The left foot of a 1.3 kg walking robot needs a sole; the right one will be its mirror image. Measure from the floor under the ankle's roll axis: x outward, y rearward, z up.

The ankle's yoke stands on the sole with a flat 1.5 mm web, x -4.5 to 26.5 and y ±25. It has four M2 holes on a 16 mm circle about x 11, y 0, with nuts above.

The robot's midline is at x -26, and the other foot mirrors yours there. For one-foot stands we want the inner edge close to that line without the feet touching. The contest gauge allows 110 mm of length and 75 mm of width. Keep the long edges below z 15, where the ankle moves.

The whole 13 N can rest on one edge, and steps land hard on a wooden ring. Nothing may stick out underneath. 400 a year.

The sole must be flat beneath, stiff and light. It is 5052 sheet of 1.2 mm, laser-cut, with both long edges folded up as stiffeners.

It runs from x -18 to 48.5 and y -56 to 42, so it is 66.5 by 98 mm and passes the gauge. The inner edge is 8 mm from the midline. The body needs little sway to stand on this foot, and the feet keep 16 mm between them.

Windows take out sheet where the load is low. With 13 N on the outer edge, the weakest section, just outside the yoke and 20.5 mm inboard, still has about 43 mm of sheet: 267 N mm / (43 x 1.2² / 6) = 26 MPa, far below the yield of about 160.

The outer rim is 7 mm high. The inner one is wavy and reaches 12.5 mm, under the ankle's limit. The four screw holes are countersunk to 3.8 mm, which sets a 3 mm flat head 0.3 mm below the surface.

CAD program (build123d, mm):

```python
"""Left sole."""

import math
from build123d import *

SHEET = 1.0
SOLE_SHEET = VISOR_SHEET = 1.2  # these take the knocks of a landing or a fall
CLEAR_M2 = 2.2
HOLDER_SUNK, SOLE_SUNK = 0.1, 0.3  # of a small flat head under the face
HOLDER_SINK, SOLE_SINK = (3.2 + 2 * sunk for sunk in (HOLDER_SUNK, SOLE_SUNK))
SERVO_L, SERVO_W = 43, 21
OFFSET = (SERVO_L - SERVO_W) / 2  # from the output axis to the middle of the case
HORN_CIRCLE = 16
HORN_HOLES = [(HORN_CIRCLE / 2 * x, HORN_CIRCLE / 2 * y) for x, y in ((1, 0), (0, 1), (-1, 0), (0, -1))]
YOKE_HOLE_D, YOKE_HOLE_Y = 8, 15.5
SOLE_X, SOLE_Y, SOLE_RIM = (-18, 48.5), (-56, 42), 7
SOLE_WAVE = [(20, -18.5, 30), (-5, 68.5, -60), (-33, -17.5, 30)]
SOLE_WINDOWS = [[(-9, -47.5, 0.8), (31, -47.5, 0.8), (18.5, -31.5, 0.8), (-3, -31.5, 0.8)],
                [(37.5, -33.5, 0.8), (37.5, 27, 0.8), (28.7, 20.7, 1.5), (28.7, -22.7, 1.5)],
                [(-3, 29, 0.8), (24, 29, 0.8), (30, 33.5, 0.8), (-7, 33.5, 0.8)],
                [(-6.5, -15, 1.6), (-6.5, 15, 1.6)]]


def outline(circles):
    """A face bounded by arcs on these circles and the lines tangent to them."""
    lines = []
    for (x0, y0, r0), (x1, y1, r1) in zip(circles, circles[1:] + circles[:1]):
        turn = math.atan2(y1 - y0, x1 - x0) - math.acos((r0 - r1) / math.hypot(x1 - x0, y1 - y0))
        out = Vector(math.cos(turn), math.sin(turn))
        lines.append((Vector(x0, y0) + out * r0, Vector(x1, y1) + out * r1))
    with BuildSketch() as face:
        with BuildLine():
            for (start, end), (following, _) in zip(lines, lines[1:] + lines[:1]):
                Line(start, end)
                if (following - end).length > 1e-4:
                    TangentArc(end, following, tangent=end - start)
        make_face()
    return face.sketch


def area(x0, x1, y0, y1, radius=0, mode=Mode.ADD):
    with Locations(((x0 + x1) / 2, (y0 + y1) / 2)):
        if radius:
            RectangleRounded(abs(x1 - x0), abs(y1 - y0), radius, mode=mode)
        else:
            Rectangle(abs(x1 - x0), abs(y1 - y0), mode=mode)


def holes(points, diameter):
    with Locations(*points):
        Circle(diameter / 2, mode=Mode.SUBTRACT)


def tab(width, length, radius=2):
    """A flange that starts at a fold, with its free corners rounded."""
    return outline([(-width / 2, 0, 0), (width / 2, 0, 0), (width / 2 - radius, length - radius, radius), (radius - width / 2, length - radius, radius)])


def panel(plane, sketch, thickness=SHEET):
    extrude(plane.location * sketch, amount=thickness, dir=plane.z_dir)


def fold_axis(plane, start, end, angle, thickness):
    lift = 2 * thickness if angle > 0 else -thickness
    a, b = (plane.from_local_coords((*p, lift)) for p in (start, end))
    return Axis(a, (a - b) if angle > 0 else (b - a))


def flange_plane(plane, start, end, angle, thickness=SHEET):
    """The plane of the flange that is folded from the edge start-end (the panel lies to its left), toward the panel's normal if the
    angle is positive. Its origin is the middle of the fold's end, and its y leads away from the fold."""
    axis = fold_axis(plane, start, end, angle, thickness)
    a, b = (plane.from_local_coords((*p, 0)) for p in (start, end))
    turned = lambda v: v.rotate(Axis((0, 0, 0), axis.direction), abs(angle))
    return Plane(axis.position + turned((a + b) / 2 - axis.position), x_dir=a - b, z_dir=turned(plane.z_dir))


def fold(plane, start, end, angle=90, slots=(), thickness=SHEET):
    """Adds that fold, less its slots (from, to along the edge), and gives the flange's plane."""
    a, b = (plane.from_local_coords((*p, 0)) for p in (start, end))
    along, up = (b - a).normalized(), plane.z_dir * thickness
    marks = [0, *(mark for slot in slots for mark in slot), (b - a).length]
    for p, q in zip(marks[::2], marks[1::2]):
        section = Face(Wire.make_polygon([a + along * p, a + along * q, a + along * q + up, a + along * p + up]))
        revolve(section, fold_axis(plane, start, end, angle, thickness), abs(angle))
    return flange_plane(plane, start, end, angle, thickness)


rim = 2 * SOLE_SHEET
inner, outer = SOLE_X[0] + rim, SOLE_X[1] - rim
with BuildPart() as sole:
    with BuildSketch():
        area(inner, outer, *SOLE_Y)
        for window in SOLE_WINDOWS:
            add(outline(window), mode=Mode.SUBTRACT)
        holes([(OFFSET, -YOKE_HOLE_Y), (OFFSET, YOKE_HOLE_Y)], YOKE_HOLE_D)
    extrude(amount=SOLE_SHEET)
    with Locations(Plane((OFFSET, 0, 0), z_dir=(0, 0, -1))):
        with Locations(*HORN_HOLES):
            CounterSinkHole(CLEAR_M2 / 2, SOLE_SINK / 2, counter_sink_angle=90)
    outer_rim = fold(Plane.XY, (outer, SOLE_Y[0]), (outer, SOLE_Y[1]), thickness=SOLE_SHEET)
    panel(outer_rim, tab(SOLE_Y[1] - SOLE_Y[0], SOLE_RIM - rim, 3), SOLE_SHEET)
    fold(Plane.XY, (inner, SOLE_Y[1]), (inner, SOLE_Y[0]), thickness=SOLE_SHEET)
    panel(Plane.YZ.offset(SOLE_X[0]), outline([(SOLE_Y[0], rim, 0), (SOLE_Y[1], rim, 0), *SOLE_WAVE]), SOLE_SHEET)

result = sole.part
```
